Each centrifuge has two of these, so 6,000 a year. It hangs on two fixed trunnions, swings out to 90° at 4,400 rpm, and is lifted off by hand for a 121 °C autoclave.

Zero is the trunnion axis, 74 mm from the spindle. The trunnions are 21.9 mm thick, and their ends face each other at ±73.8 mm; the arms behind them are at ±81.5 mm. Inside goes a carrier with two plates, 0.3 kg in all, 88 x 132 mm at its foot, with ends that lean outward 3° and need support at speed. It must stand 45.9 mm below zero. The hub comes within 52 mm of the axis, the chamber's floor and lid are 75 mm away, and its wall is 163 mm from the spindle. Opposite buckets must match within a gram. Expect 37,500 starts.

With its contents it weighs about 0.8 kg at 0.1 m: 0.8 x 461² x 0.1 = 17 kN, half on each trunnion. That calls for 7075-T6. Milled from solid, a 0.49 kg bucket would start as a 3.3 kg block, so I forge it with 3° of draft, mill the fits and hard anodise it.

The same 3° lets the two ears back the carrier's leaning ends. Each ear has a groove, 22 mm wide and round at the top, that hangs on the trunnion. Beside and behind it the ear averages about 17 MPa; bending adds to that, and my estimate for the peak, 160 MPa, needs testing.

For easy hanging the grooves flare below, and the ends slope in until they pass between the trunnions with almost 3 mm a side. The side walls are about 3 mm and the floor 5 mm thick. The forging carries 1.2 mm extra underneath, and the last cut there brings every bucket to one weight.

CAD program (build123d, mm):

```python
"""Bucket. The last cut on its underside brings every bucket to one weight, within a gram."""

from build123d import *

THIN = 0.91
YOKE_GAP = 81.5
TRUNNION_R = 74
TRUNNION_D = 22
PLATE_R = 119  # 2,576 g at 4,400 rpm
BUCKET_FLOOR = TRUNNION_R - PLATE_R - THIN
BUCKET_BOTTOM, BUCKET_RIM, BUCKET_PLAN, BUCKET_TOE, POCKET, FORGE_DRAFT = -51, -18, ((49.5, 69), (25, 82)), 70.5, (89.6, 133.4), 3
EAR_TOP, EAR_FACE, GROOVE_Y, GROOVE_MOUTH, WEIGHT_STOCK = 23, YOKE_GAP - 0.7, 73.5, (18, -56), 1.2
STANDING = (Align.CENTER, Align.CENTER, Align.MIN)


def rounded(corners):
    """A polygon; a third number rounds that corner."""
    with BuildSketch() as outline:
        add(Face(Wire.make_polygon([c[:2] for c in corners])).located(Location()))
        for x, y, r in (c for c in corners if len(c) > 2):
            fillet(outline.vertices().sort_by_distance((x, y, 0))[0], r)
    face = outline.face()
    return face if face.normal_at().Z > 0 else -face


def bucket_forging():
    """About the trunnion axis; the dies part at the rim. Its ends slope in below, and lead it between the trunnions."""
    y, rim, low = BUCKET_PLAN[1][1], Plane.XY.offset(BUCKET_RIM), BUCKET_BOTTOM - WEIGHT_STOCK
    plan = rounded([(i * a, j * b, 10) for i, j, way in ((1, -1, -1), (1, 1, 1), (-1, 1, -1), (-1, -1, 1)) for a, b in BUCKET_PLAN[::way]])
    with BuildPart() as bucket:
        with BuildSketch(rim):
            add(plan)
        extrude(amount=low - BUCKET_RIM, taper=FORGE_DRAFT)
        with BuildSketch(Plane.YZ):
            add(rounded([(-y, BUCKET_RIM), (y, BUCKET_RIM), (BUCKET_TOE, low), (-BUCKET_TOE, low)]))
        extrude(amount=y, both=True, mode=Mode.INTERSECT)
        fillet(bucket.edges().group_by(Axis.Z)[0], 4)
        with BuildPart():  # the two ears
            with BuildSketch(rim):
                add(plan)
            extrude(amount=EAR_TOP - BUCKET_RIM, taper=FORGE_DRAFT)
            with BuildSketch(Plane.XZ):
                add(rounded([(-42, BUCKET_RIM), (42, BUCKET_RIM), (12, EAR_TOP, 14), (-12, EAR_TOP, 14)]))
            extrude(amount=y + 1, both=True, mode=Mode.INTERSECT)
        with BuildPart(mode=Mode.SUBTRACT) as pocket:
            with BuildSketch(Plane.XY.offset(BUCKET_FLOOR)):
                RectangleRounded(*POCKET, 4)
            extrude(amount=EAR_TOP - BUCKET_FLOOR + 1, taper=-FORGE_DRAFT)
            fillet(pocket.edges().group_by(Axis.Z)[0], 2)
    return bucket.part


def bucket_groove():
    """Round above, where it hangs on a trunnion, and flared below."""
    r, (half, low), crown = TRUNNION_D / 2, GROOVE_MOUTH, -0.05
    with BuildSketch() as groove:
        with BuildLine():
            Polyline((r, crown), (r, -14), (half, low), (-half, low), (-r, -14), (-r, crown))
            CenterArc((0, crown), r, 0, 180)
        make_face()
    return groove.sketch


with BuildPart() as bucket:
    add(bucket_forging())
    with Locations((0, 0, BUCKET_BOTTOM)):
        Box(120, 2 * EAR_FACE, 100, align=STANDING, mode=Mode.INTERSECT)
    for s in (-1, 1):
        with BuildSketch(Plane.XZ.offset(s * GROOVE_Y)):
            add(bucket_groove())
        extrude(amount=s * 10, mode=Mode.SUBTRACT)

result = bucket.part
```
